The upper line connector of an outdoor fuse cutout needs a firm support. A copper leaf already carries the 100 A, so this part carries load only. It also holds down the hood over the fuse contact.

Take the M10 stack bolt and the hood's top face as datum. The bolt is a carriage bolt with a 10 mm square neck, 6 mm long, and its head sits on this part. The copper leaf, 30 mm wide, rises with its front face 27.5 mm behind the bolt and needs backing there. The connector's carriage bolt passes through both, 60.5 mm up, and must not turn while its nut is tightened. Two lips on the connector, 31 mm apart, straddle this part. Near the hood it stands in a porcelain notch 35 mm wide.

The contact spring lifts the hood with up to 127 N, 111.5 mm ahead of the bolt. Assume that this part takes all of that bending. Make 30,000 a year.

Since copper takes the current, this can be plain S355 flat, 30 x 5 mm, bent once into an L and hot-dip galvanised. A progressive die makes it in one thickness.

The upright stands with its rear face 27.5 mm behind the stack bolt, flat against the leaf. At 30 mm wide it matches the leaf, fits between the connector's lips with 0.5 mm on each side, and leaves 2.5 mm on each side in the porcelain notch.

The foot runs 43.5 mm ahead of the bolt over the hood, which shortens the length of hood that the spring can bend. The load sets the thickness: 127 N x 111.5 mm = 14.2 N·m. Across the bolt hole, 19 x 5²/6 = 79 mm³, that is about 180 MPa. A 3 mm strip would reach about 500 MPa, beyond the steel's 355.

Both bolt holes are 11 mm squares, which hold the carriage bolts' necks while the nuts are turned. The foot has a third square hole, 33 mm ahead. The corners at both ends are rounded to 3 mm.

The part in FreeCAD (millimetres):

```python
"""Upper bracket."""

import FreeCAD as App
import Part
from FreeCAD import Vector
from math import cos, radians, sin


def polar(length, angle, start=(0, 0)):
    return (start[0] + length * cos(radians(angle)), start[1] + length * sin(radians(angle)))


def walk(start, *legs):
    """The corners of a path whose legs are (length, angle)."""
    points = [start]
    for length, angle in legs:
        points.append(polar(length, angle, points[-1]))
    return points


SQUARE_HOLE = 11
BAR_T, BAR_W, BAR_R, BAR_CORNER = 5, 30, 5, 3
UPPER_PATH = walk((43.5, BAR_T / 2), (68.5, 180), (74.5, 90))
UPPER_CONNECTOR = 60.5
UPPER_FOOT_HOLE = 33


def edges_at(shape, *points):
    """The edges whose centres lie at the points."""
    return [e for e in shape.Edges if any(e.CenterOfMass.distanceToPoint(p) < 0.001 for p in points)]


def strip(path, thickness, width, radius, corners):
    """Flat stock bent along a middle line in XZ, with the corners of its two ends rounded."""
    (x0, z0), (x1, z1), (x2, z2) = path
    t = thickness / 2
    profile = [
        (x0, z0 - t),
        (x1 - t, z1 - t),
        (x2 - t, z2),
        (x2 + t, z2),
        (x1 + t, z1 + t),
        (x0, z0 + t),
    ]
    points = [Vector(x, -width / 2, z) for x, z in profile]
    part = Part.Face(Part.makePolygon(points + points[:1])).extrude(Vector(0, width, 0))

    # the bend, outside and inside
    part = part.makeFillet(radius + thickness, edges_at(part, Vector(x1 - t, 0, z1 - t)))
    part = part.makeFillet(radius, edges_at(part, Vector(x1 + t, 0, z1 + t)))

    for (x, z), corner in zip((path[0], path[-1]), corners):
        ends = [Vector(x, y, z) for y in (-width / 2, width / 2)]
        part = part.makeFillet(corner, edges_at(part, *ends))
    return part


def square_holes(*places):
    half = SQUARE_HOLE / 2
    return [
        Part.makeBox(SQUARE_HOLE, SQUARE_HOLE, SQUARE_HOLE, Vector(x - half, y - half, z - half))
        for x, y, z in places
    ]


bracket = strip(UPPER_PATH, BAR_T, BAR_W, BAR_R, (BAR_CORNER, BAR_CORNER))
for hole in square_holes((0, 0, BAR_T / 2), (UPPER_FOOT_HOLE, 0, BAR_T / 2), (UPPER_PATH[1][0], 0, UPPER_CONNECTOR)):
    bracket = bracket.cut(hole)

result = bracket
Part.show(result)
```
